Two of these run fore and aft along the edges of a rover's deck and carry the frame for shelf, radios and mast.

Measure from the front end. M5 screws come up through the 3 mm deck at 34, 254 and 474 mm, and the deck stops at 506 mm. Three cross members, 32 mm square, lie on top with their middles at 102, 396 and 757 mm. A mast stands on one of the pair, near 428 mm. Cast angle brackets join them, with one M5 screw in each leg. Crews will want to shift the radios, so these places must be adjustable.

The track's treads reach back to 750 mm. The rearmost cross member should meet a wall before they do. A handler may lean on it with 200 N, half to each rail. It stands in the rain. Twenty a year, and the two sides should share one part.

Adjustable fixing points suggest a slotted profile, which needs only a saw cut. Square tube would be simpler, but every bracket would need its own drilled and threaded hole.

I take a light 32 mm profile in 6063-T6 with slots 6.2 mm wide for M5 nuts. Three sides are slotted: one faces the deck, one carries the brackets, and one is spare. The fourth is closed and faces outward, where it sheds dirt. Turned end for end, the same bar serves the other side.

The length is 773 mm, so it ends flush with the back of the last cross member, 23 mm behind the treads.

From the deck's rear edge to that member the bar overhangs 251 mm. Half the handler's load bends it with 100 N × 0.251 m = 25 Nm, or about 9 MPa on a section modulus of some 2,800 mm³. The M5 screw nearest the edge, 32 mm inside it, is pulled with up to 0.8 kN.

The model, in CadQuery:

```python
"""Rail."""

import cadquery as cq

PROFILE, SLOT_W, SLOT_LIP, SLOT_ROOM, SLOT_DEPTH, PROFILE_CORE = 32, 6.2, 2, 13, 8.5, 6.8
RAIL_X = (146, 919)


def slot_profile(length):
    """A light frame profile: three slots, and one closed face toward -y."""
    face, lip = PROFILE / 2, PROFILE / 2 - SLOT_LIP
    half = [(face + 1, SLOT_W / 2), (lip, SLOT_W / 2), (lip, SLOT_ROOM / 2), (lip - 4, SLOT_ROOM / 2), (face - SLOT_DEPTH, 4)]
    slot = cq.Workplane("XY").polyline([*half, *[(x, -y) for x, y in half[::-1]]]).close().extrude(length)
    corners = cq.Workplane("XY").rarray(22.6, 22.6, 2, 2).rect(5.4, 5.4).extrude(length).edges("|Z").fillet(1)
    pocket = cq.Workplane("XY").center(0, -10.5).rect(SLOT_ROOM, 7).extrude(length).edges("|Z").fillet(1)
    core = cq.Workplane("XY").circle(PROFILE_CORE / 2).extrude(length)

    section = cq.Workplane("XY").rect(PROFILE, PROFILE).extrude(length).edges("|Z").fillet(2)
    for angle in (0, 90, 180):
        section = section.cut(slot.rotate((0, 0, 0), (0, 0, 1), angle))
    return section.cut(corners).cut(pocket).cut(core)


length = RAIL_X[1] - RAIL_X[0]

result = slot_profile(length)
```
